Five wires of 1.6 mm leave a splash-proof servo case through this piece, which seals each wire and the wall, and holds the end of a soft sleeve of 6 mm nominal bore outside; it sees road spray and 80 °C, and 40,000 are used a year. From the wires' axis (z = 0) and the wall's outer face at the joint (x = 0), the wall is 3.6 mm thick and has a slot open to the case joint at z = 15.8 mm; the slot is 7.6 mm wide there, narrows by 2.5° a side and is round at the bottom, and a keyway 10.6 mm wide at the joint runs round it from x = -2.7 to -1.0 there, its two faces closing by 1° each on the way down; the wall's outer face leans in by 1° too. A flat cover with a rubber ring closes the top.

The slot is open at the top, so the grommet can be threaded on the wires first and then lowered into the wall with them. Its body fills the slot. A tongue 2 mm thick goes into the 1.7 mm keyway and is squeezed by 15 % at the joint and up to 23 % lower down, where the keyway narrows; that seals the wall and keeps a tug on the wires from drawing the grommet out. The tongue is narrower than the keyway by about 0.5 mm a side, which gives the rubber room to move.

The top stands 0.3 mm above the joint, so the cover wedges the grommet down and the seal ring crosses it without a gap.

Each wire has its own 1.35 mm hole, tight on 1.6 mm. The five holes lie in a ring of 1.7 mm radius, with 0.65 mm of rubber between them. Outside, a 6.1 mm neck ends in a barb of 6.9 mm, over which the sleeve is stretched. Chloroprene stands weather and is soft enough for that low barb to strip out of the mould.

The model, in FreeCAD:

```python
"""Grommet. About the wires' axis. It fills the slot up to the joint, where the cover wedges it down and the case seal crosses it."""

import math
import FreeCAD as App
import Part
from FreeCAD import Vector


def polar(radius, angle, centre=(0, 0)):
    return centre[0] + radius * math.cos(math.radians(angle)), centre[1] + radius * math.sin(math.radians(angle))


def lean(angle):
    return math.tan(math.radians(angle))


DRAFT = 1
SHUT_OFF_DRAFT = 2.5
WALL = 2.3
Z_JOINT = 57
X_RIGHT = 44.3
RIB_X = 45.6
Z_GROMMET, SLOT_R = 41.2, 3.8  # the slot widens to its mouth, where core and cavity shut on each other
KEYWAY_X = (42.9, 44.6)
TONGUE_R = 4.75
BUNDLE_R = 1.7
BUNDLE = [polar(BUNDLE_R, 72 * k - 90) for k in range(5)]
GROMMET_NECK_R, GROMMET_NECK_L = 3.05, 1.8
GROMMET_NOSE_L, BARB_R, BARB_AT = 3.4, 3.45, 0.7  # the sleeve is stretched over a barb
GROMMET_HOLE, GROMMET_SQUEEZE = 1.35, 0.3  # each hole grips and seals its wire; the tongue is squeezed by 15 to 23%
X_NECK = RIB_X - lean(DRAFT) * (Z_JOINT - Z_GROMMET)  # where the grommet leaves the wall


def turned(*corners):
    """A body of revolution about x from corners (r, x)."""
    points = [Vector(x, r, 0) for r, x in corners]
    face = Part.Face(Part.makePolygon(points + points[:1]))
    return face.revolve(Vector(0, 0, 0), Vector(1, 0, 0), 360)


def channel(radius, z_axis, x0, x1, sides=DRAFT, end=DRAFT):
    """A drafted, round-bottomed U along x that hangs from the case joint."""
    low = radius - lean(sides) * (Z_JOINT - z_axis)
    x = x0 - 2
    a, b = Vector(x, -radius, Z_JOINT), Vector(x, -low, z_axis)
    c, d = Vector(x, low, z_axis), Vector(x, radius, Z_JOINT)
    bottom = Vector(x, 0, z_axis - low * lean(45 - sides / 2))  # the arc is tangent to the sides
    outline = Part.Wire([
        Part.LineSegment(a, b).toShape(),
        Part.Arc(b, bottom, c).toShape(),
        Part.LineSegment(c, d).toShape(),
        Part.LineSegment(d, a).toShape(),
    ])
    body = Part.Face(outline).extrude(Vector(x1 - x0 + 4, 0, 0))

    # drafted ends
    y = -radius - 1
    z_low, z_high = z_axis - radius - 1, Z_JOINT + 1
    ends = Part.makePolygon([
        Vector(x0 + lean(DRAFT) * (Z_JOINT - z_low), y, z_low),
        Vector(x1 - lean(end) * (Z_JOINT - z_low), y, z_low),
        Vector(x1 - lean(end) * (Z_JOINT - z_high), y, z_high),
        Vector(x0 + lean(DRAFT) * (Z_JOINT - z_high), y, z_high),
        Vector(x0 + lean(DRAFT) * (Z_JOINT - z_low), y, z_low),
    ])
    return body.common(Part.Face(ends).extrude(Vector(0, 2 * radius + 2, 0)))


grommet = channel(SLOT_R, Z_GROMMET, X_RIGHT - WALL, RIB_X, SHUT_OFF_DRAFT)
tongue = channel(TONGUE_R, Z_GROMMET, KEYWAY_X[0] - GROMMET_SQUEEZE / 2, KEYWAY_X[1] + GROMMET_SQUEEZE / 2, SHUT_OFF_DRAFT)
grommet = grommet.fuse(tongue).removeSplitter()
grommet.translate(Vector(-RIB_X, 0, -Z_GROMMET))
top = max(grommet.Faces, key=lambda f: f.CenterOfMass.z)
grommet = grommet.fuse(top.extrude(Vector(0, 0, GROMMET_SQUEEZE))).removeSplitter()

# neck and nose grow straight out of the face
barb, tip = GROMMET_NECK_L + BARB_AT, GROMMET_NECK_L + GROMMET_NOSE_L
neck = turned((0, -1), (GROMMET_NECK_R, -1), (GROMMET_NECK_R, barb - 0.4), (BARB_R, barb), (BARB_R, barb + 0.4), (GROMMET_NECK_R - 0.1, tip), (0, tip))
neck.translate(Vector(X_NECK - RIB_X, 0, 0))
grommet = grommet.fuse(neck).removeSplitter()

holes = [Part.makeCylinder(GROMMET_HOLE / 2, 20, Vector(X_NECK - RIB_X - 10, y, z), Vector(1, 0, 0)) for y, z in BUNDLE]
grommet = grommet.cut(holes).removeSplitter()

result = grommet
Part.show(result)
```
